When a drone's front arm is folded back, something on the frame has to catch its tube and keep it there while the machine is carried. Please design that catch.

Datum: the middle of two M4 threaded inserts in the frame's outer face. They are 26 mm apart, on a line square to the folded tube, and their heads stand 1 mm proud, 9 mm across. The tube is 40 mm in diameter. Its axis comes to rest 73.5 mm out from the face and 47 mm below the datum, arriving from outboard and rising by about 6 degrees.

The arm weighs 2.5 kg, mostly at 516 mm from its hinge; the catch acts at 100 mm. Hold it at up to 10 degrees of tilt, which with the hinge's own lean takes about 33 N. It must go in and out by hand, for years, in mud and spray. A locking sleeve on the tube ends 11 mm from your mid-plane. We need 2,000 a year.

The catch has to spring thousands of times without a separate spring, so it is one moulding in acetal, which flexes well and doesn't mind water. Two jaws surround a 40.2 mm seat. Their mouth is 35.8 mm wide, so each jaw gives 2.1 mm as the tube passes. I estimate 55 N to enter and 40 N to hold, to be tested; at the motor, 55 N is only about 11 N of hand force. Flared lips lead the tube in, and the mouth is turned to its path.

The long stem would sink if moulded solid. It is a lattice instead: two rows of pockets from both faces, with 2 mm ribs and a 2 mm web between. The clip is 18 mm wide, which leaves 2 mm to the locking sleeve. Shallow recesses clear the inserts' heads. The stem covers the lower screw, so a 7.4 mm hole runs through it for the driver.

The model, in FreeCAD:

```python
"""Front arm clip. In its own axes the origin is the datum, Y runs out from the frame's face and Z points down: what the code calls up on the clip is down on the machine."""

import math
import FreeCAD as App
import Part
from FreeCAD import Vector

MOTOR_X, MOTOR_Y = 477.5, 560
FRONT_Z, REAR_Z = 363, 425  # arm axes: folded, the rear arms lie across the front ones
ARM_ANGLE = 52
ARM_LENGTH = 516  # hinge to motor
PIVOT_OFFSET = 38  # the hinge pin stands beside the tube
FRONT = -1
REAR = 1
RIGHT = 1
FOLD = {FRONT: 127, REAR: 129}  # degrees from the working to the folded place
HINGE_ROLL = {FRONT: 9, REAR: 0}  # the front pins lean, so that a folding front arm takes its motor under the rear arm
CLEAR = {3: 3.4, 4: 4.5, 5: 5.5, 6: 6.6}
DRAFT = 1
CORE_DRAFT = 0.6
COVE = 1.2  # in the inside corners of mouldings
BEAM_W = 20
BEAM_Y = 132
BEAM_Z = 394
BEAM_SLOPE = 14
TUBE_D = 40
CLIP_X = {FRONT: 26, REAR: 29}  # clear of the unscrewed locking sleeves
CLIP_W, CLIP_SCREW_RISE, CLIP_SEAT, CLIP_FOOT, CLIP_HEEL = 18, 13, 4, 19, -5
CLIP_CELLS, CLIP_RIB, CLIP_RIM, CLIP_BACK, CLIP_WEB = 4, 2, 2.4, 3.6, 2  # the lattice: cells in each of its two rows, their ribs, the rim round them and behind the tube, and the web between both faces
CLIP_CATCH, CLIP_R, CLIP_SHIFT, CLIP_LIP = 17.9, 23.9, 1.2, 20  # half the mouth; the outside is set back, so that the jaws taper
X, Y, Z = Vector(1, 0, 0), Vector(0, 1, 0), Vector(0, 0, 1)


def sin(degrees):
    return math.sin(math.radians(degrees))


def cos(degrees):
    return math.cos(math.radians(degrees))


def tan(degrees):
    return math.tan(math.radians(degrees))


def arm_z(end):
    return FRONT_Z if end == FRONT else REAR_Z


def arm_place(end, side):
    angle = math.degrees(math.atan2(side * sin(ARM_ANGLE), end * cos(ARM_ANGLE)))
    return App.Placement(Vector(end * MOTOR_X, side * MOTOR_Y, arm_z(end)), App.Rotation(Z, angle))


def hand(end, side):
    """1 where the hinge pin lies on the arm's +Y side, -1 where it lies on the other."""
    return end * side


def hinge_place(end, side):
    roll = App.Rotation(X, 90 - (90 + HINGE_ROLL[end]) * hand(end, side))
    return arm_place(end, side) * App.Placement(Vector(-ARM_LENGTH, 0, 0), roll)


def way(place, direction):
    return place.Rotation.multVec(direction)


def rod(d, at, along, length):
    return Part.makeCylinder(d / 2, length, at, along)


def outline(points, height, inset=0):
    """A wire through points; a third number rounds that corner, inset moves all sides inward."""
    turn = sum(a[0] * b[1] - b[0] * a[1] for a, b in zip(points, [*points[1:], points[0]]))
    points = points[::1 if turn > 0 else -1]
    corners = [Vector(p[0], p[1], height) for p in points]
    normals = [(b - a).cross(Z).normalize() for a, b in zip(corners, corners[1:] + corners[:1])]
    stops = []
    for i, (p, corner) in enumerate(zip(points, corners)):
        before, after = normals[i - 1], normals[i]
        inward = (before + after) * (-1 / (1 + before.dot(after)))
        if len(p) > 2:
            r = math.copysign(p[2], before.cross(after).z)  # negative in a hollow corner
            centre = corner + inward * r
            middle = (before + after).normalize()
            stops.append([centre + n * (r - inset) for n in (before, middle, after)])
        else:
            stops.append([corner + inward * inset])
    edges = []
    for here, there in zip(stops, stops[1:] + stops[:1]):
        if len(here) > 1:
            edges.append(Part.Arc(*here).toShape())
        if not here[-1].isEqual(there[0], 1e-6):
            edges.append(Part.LineSegment(here[-1], there[0]).toShape())
    return Part.Wire(edges)


def both_sides(half):
    """Closes the points of the right half into a symmetric outline."""
    return [*half, *[(p[0], -p[1], *p[2:]) for p in half[::-1] if p[1]]]


def drafted(points, start, stop, angle=DRAFT):
    """A solid on an outline, from start up to stop. Its sides lean in by the angle as they go."""
    loft = Part.makeLoft([outline(points, start), outline(points, stop, (stop - start) * tan(angle))], True, True)
    faces = []
    for face in loft.Faces:
        if type(face.Surface) is Part.BSplineSurface and face.findPlane():  # lofts leave some flat sides as splines
            corners = [v.Point for v in face.OuterWire.OrderedVertexes]
            face = Part.Face(Part.makePolygon([*corners, corners[0]]))
        faces.append(face)
    return Part.makeSolid(Part.makeShell(faces))


def peg(d, at, along, length, angle=CORE_DRAFT):
    """A boss or a core pin, which narrows from d as it goes; a negative angle widens it."""
    return Part.makeCone(d / 2, d / 2 - length * tan(angle), length, at, along)


def fold_axis(end, side):
    """A point on the hinge pin, and the sense in which the arm folds about it."""
    hinge = hinge_place(end, side)
    return hinge.multVec(Vector(0, PIVOT_OFFSET, 0)), way(hinge, Z)


def folded_tube(end):
    """A point on the axis of the folded right arm, and the way in which that runs."""
    (pin, direction), arm = fold_axis(end, RIGHT), arm_place(end, RIGHT)
    fold = App.Rotation(direction, FOLD[end])
    return pin + fold.multVec(arm.Base - pin), fold.multVec(way(arm, X))


def clip_place(end, side):
    """On the beam's face, square to the folded tube. Y runs outward; the front clips are turned over."""
    along = folded_tube(end)[1]
    at = Vector(end * CLIP_X[end], side * (BEAM_Y + BEAM_W / 2), BEAM_Z + end * CLIP_X[end] * tan(BEAM_SLOPE))
    return App.Placement(at, App.Rotation(Y, -math.degrees(math.atan(along.z / along.x)))
                         * App.Rotation(Z, 90 - 90 * side) * App.Rotation(Y, 90 - 90 * end))


def clip_mouth(end):
    """Where the folded tube passes its clip, as (out from the beam's face, up from its middle), and the angle at which it comes in."""
    clip, (pin, direction), (at, along) = clip_place(end, RIGHT), fold_axis(end, RIGHT), folded_tube(end)
    across = way(clip, X)
    at = at + along * ((clip.Base - at).dot(across) / along.dot(across))
    centre, leaves = clip.inverse().multVec(at), way(clip.inverse(), (at - pin).cross(direction))
    return centre.y, centre.z, math.degrees(math.atan2(leaves.z, leaves.y))


def clip_holes():
    """(diameter, at, along, depth). The rivet nuts' heads lie in the foot; one screw is reached through the stem."""
    return [(d, Vector(0, 0, up * CLIP_SCREW_RISE), Y, depth) for up in (-1, 1) for d, depth in ((CLEAR[4], CLIP_SEAT), (9.4, 1))], (7.4, Vector(0, CLIP_SEAT, CLIP_SCREW_RISE), Y, 60, -CORE_DRAFT)


def beside(points, gap):
    """A line through three points, moved up by gap, square to itself."""
    a, b, c = [Vector(p[0], p[1], 0) for p in points]
    m, n = Z.cross(b - a).normalize(), Z.cross(c - b).normalize()
    return [a + m * gap, b + (m + n) * (gap / (1 + m.dot(n))), c + n * gap]


def level(line, x):
    """The height of a line of three points at x. Its ends run on."""
    a, b = line[:2] if x < line[1].x else line[1:]
    return a.y + (b.y - a.y) * (x - a.x) / (b.x - a.x)


def back_corners(low, high, tube):
    """The far corners of a cell between two lines that ends behind the tube. The hollow corner between them is rounded to the tube's rim."""
    r = TUBE_D / 2 + CLIP_BACK
    corners, ways = [], []
    for (a, b), sense in ((low[1:], -1), (high[1:], 1)):
        along = (b - a).normalize()
        normal = Z.cross(along) * sense
        start = a - normal * COVE - tube
        s = start.dot(along)
        centre = start + along * (-s - math.sqrt(s ** 2 - start.dot(start) + (r + COVE) ** 2))
        inward = (centre * -1).normalize()
        ways.append(inward)
        corners.append(tube + centre + (normal + inward) * (COVE / (1 + normal.dot(inward))))
    hollow = tube - (ways[0] + ways[1]) * (r / (1 + ways[0].dot(ways[1])))
    return [(corners[0].x, corners[0].y, COVE), (hollow.x, hollow.y, r), (corners[1].x, corners[1].y, COVE)]


end = FRONT

# Both jaws spring over the tube, and hold it with about 40 N. The front clip reaches 47 below the middle of its screws, to the arm that dips as it folds
out, up, lean = clip_mouth(end)
mouth = App.Placement(Vector(out, up, 0), App.Rotation(Z, lean))
stem = [(CLIP_SEAT, CLIP_HEEL, 1.5), (26, -3, 12), (out - 8, up - 18), (out - 8, up), (out - 13, up + 18), (22, CLIP_FOOT + 9, 12), (CLIP_SEAT, CLIP_FOOT)]

# One half of the width, drawn flat: x runs out, y up and z from the parting to the face
half = drafted([(0, -CLIP_FOOT), (CLIP_SEAT, -CLIP_FOOT), *stem, (0, CLIP_FOOT)], 0, CLIP_W / 2, CORE_DRAFT)
grip = peg(2 * CLIP_R, Vector(-CLIP_SHIFT, 0, 0), Z, CLIP_W / 2)
for jaw in (-1, 1):  # catch and lead-in lip
    points = [(x, jaw * z) for x, z in ((0, CLIP_CATCH), (10.5, CLIP_CATCH), (CLIP_LIP, 22.5), (CLIP_LIP - 1, 24.8), (9.5, 21.9), (0, CLIP_R - 0.5))]
    grip = grip.fuse(drafted(points, 0, CLIP_W / 2, CORE_DRAFT))
gap = drafted(both_sides([(0, CLIP_CATCH), (10.5, CLIP_CATCH), (CLIP_LIP, 22.5), (30, 22.5)]), 0, CLIP_W / 2, -CORE_DRAFT)
bore = peg(TUBE_D + 0.2, Vector(0, 0, 0), Z, CLIP_W / 2, -CORE_DRAFT)
half = half.fuse(grip.transformed(mouth.toMatrix()))
half = half.cut(gap.transformed(mouth.toMatrix()))
half = half.cut(bore.transformed(mouth.toMatrix())).removeSplitter()

# The lattice
pitch = (out - TUBE_D / 2 - CLIP_BACK - CLIP_SEAT) / CLIP_CELLS
spine = [Vector(0, 6, 0), Vector(CLIP_SEAT + 2 * pitch, 15, 0), Vector(out, up + 3, 0)]
under = beside(stem[:3], CLIP_RIM)
over = beside(stem[:3:-1], -CLIP_RIM)
rows = [(under, [p - Y * (CLIP_RIB / 2) for p in spine]), ([p + Y * (CLIP_RIB / 2) for p in spine], over)]
for low, high in rows:
    for k in range(CLIP_CELLS):
        left = CLIP_SEAT + k * pitch + (CLIP_RIB / 2 if k else 0)
        right = CLIP_SEAT + (k + 1) * pitch - CLIP_RIB / 2
        cell = [(left, level(low, left), COVE)]
        if k == CLIP_CELLS - 1:
            cell += back_corners(low, high, mouth.Base)
        else:
            if left < low[1].x < right:
                cell.append((low[1].x, low[1].y, COVE))
            cell += [(right, level(low, right), COVE), (right, level(high, right), COVE)]
            if left < high[1].x < right:
                cell.append((high[1].x, high[1].y))
        cell.append((left, level(high, left), COVE))
        half = half.cut(drafted(cell, CLIP_WEB / 2, CLIP_W / 2, -DRAFT))

clip = half.fuse(half.mirror(Vector(0, 0, 0), Z)).removeSplitter()
# Stood up, so that x, y and z become Y, Z and X
clip = clip.rotated(Vector(0, 0, 0), Vector(1, 1, 1), 120)
screws, access = clip_holes()
for hole in screws:
    clip = clip.cut(rod(*hole))
clip = clip.cut(peg(*access))

result = clip
Part.show(result)
```
